This bracket holds a motor-driven joint by both ends, on a satellite's antenna gimbal and on its solar wing. Datum: the middle of its flat seat; the joint's axis runs along y, 37 mm above.
- The drive, with its shim, is 138 mm long. Its turning barrel is 58 mm across.
- Each end takes four M3 × 12 screws on a 22 mm circle, 30° either side of upright, and two 4 mm dowels level with the axis, 12 mm from it. The screws reach 7 mm into the drive.
- An 11 mm plug enters the drive's end on the axis.
- The seat has four M4 screws at x = ±9, y = ±7 and two 6 mm pins at x = ±13, which stand 6.5 mm proud.
- Two cables, up to 3 mm thick, run along y under the bracket.
- 19.6 N m about the joint's axis; 50 N m about the seat's normal at launch.
- Make 100 a year.

Both ends of the drive must line up, so I mill the bracket from one block of 6061 and ream both ears' dowel holes in one jig. Bolted ears would need aligning each time.

The base is 7 mm thick, which leaves 1 mm under the barrel. The ears are 13 mm thick for stiffness, but recessed to a 5 mm web where the screws go, so that an M3 × 12 reaches its 7 mm into the drive. The 30 mm recess also takes the screw heads, and a 12 mm hole passes the plug. A groove 8 × 3.6 mm under the base clears the cables.

At launch each 6 mm pin carries 50 / 0.026 = 1.9 kN, or 49 MPa on the base. At the drive's peak each dowel presses on the web with 41 MPa.

The part in CadQuery (millimetres):

```python
"""Fork. Stands on z = 0; the drive's axis runs along y."""

import math
import cadquery as cq

METRIC = {3: (0.5, 3.4, 6, 5.5, 2.5), 4: (0.7, 4.5, 8, 7, 3), 5: (0.8, 5.5, 10, 8.5, 4), 6: (1, 6.6, 11, 10, 5), 8: (1.25, 9, 15, 13, 6)}
RETAIN = 0.03
SHEAR_PIN = 6
PULL_PIN = 4
LEAD_HOLE = 12
SADDLE_SCREWS = (7, 9)
SADDLE_PIN = 13
SPAN = 138
STUB_PCD = 22
STUB_PIN_R = 12
EAR_WEB = 5
EAR_RECESS = 30
FORK_W, FORK_BASE, FORK_EAR, FORK_AXIS, FORK_GROOVE = 60, 7, 13, 37, (8, 3.6)
UP = (0, 0, 1)
ON = (True, True, False)


def sin(angle):
    return math.sin(math.radians(angle))


def cos(angle):
    return math.cos(math.radians(angle))


def ring(radius, count, start=0):
    return [(radius * cos(start + 360 * k / count), radius * sin(start + 360 * k / count)) for k in range(count)]


def corners(x, y):
    return [(i * x, j * y) for i in (-1, 1) for j in (-1, 1)]


FORK_HOLES = corners(*SADDLE_SCREWS[::-1])
FORK_PINS = ring(SADDLE_PIN, 2)
STUB_SCREWS, STUB_PINS = ring(STUB_PCD / 2, 2, 30) + ring(STUB_PCD / 2, 2, 150), ring(STUB_PIN_R, 2, 90)


def ear_holes(body, face, thickness):
    """The recess, screw circle and lead hole of a fork's ear."""
    return (
        body.copyWorkplane(cq.Workplane(face))
        .pushPoints([(0, 0)])
        .hole(EAR_RECESS, thickness - EAR_WEB)
        .pushPoints([(0, 0)])
        .hole(LEAD_HOLE, thickness)
        .pushPoints(STUB_SCREWS)
        .hole(METRIC[3][1], thickness)
        .pushPoints(STUB_PINS)
        .hole(PULL_PIN + RETAIN, thickness)
    )


half = SPAN / 2 + FORK_EAR
part = (
    cq.Workplane("XZ")
    .moveTo(-FORK_W / 2, 0)
    .lineTo(FORK_W / 2, 0)
    .lineTo(FORK_W / 2, FORK_AXIS)
    .threePointArc((0, FORK_AXIS + FORK_W / 2), (-FORK_W / 2, FORK_AXIS))
    .close()
    .extrude(half, both=True)
    .cut(cq.Workplane("XY", origin=(0, 0, FORK_BASE)).box(FORK_W, SPAN, FORK_W + 10, centered=ON))
)
for s in (-1, 1):
    part = ear_holes(part, cq.Plane(origin=(0, s * half, FORK_AXIS), xDir=UP, normal=(0, s, 0)), FORK_EAR)
part = (
    part.copyWorkplane(cq.Workplane("XY", origin=(0, 0, FORK_BASE)))
    .pushPoints(FORK_HOLES)
    .cboreHole(METRIC[4][1], METRIC[4][2], 4, FORK_BASE)
    .pushPoints(FORK_PINS)
    .hole(SHEAR_PIN + RETAIN, FORK_BASE)
)
part = part.cut(cq.Workplane("XY").box(FORK_GROOVE[0], 2 * half, FORK_GROOVE[1], centered=ON))  # harness way

result = part
```
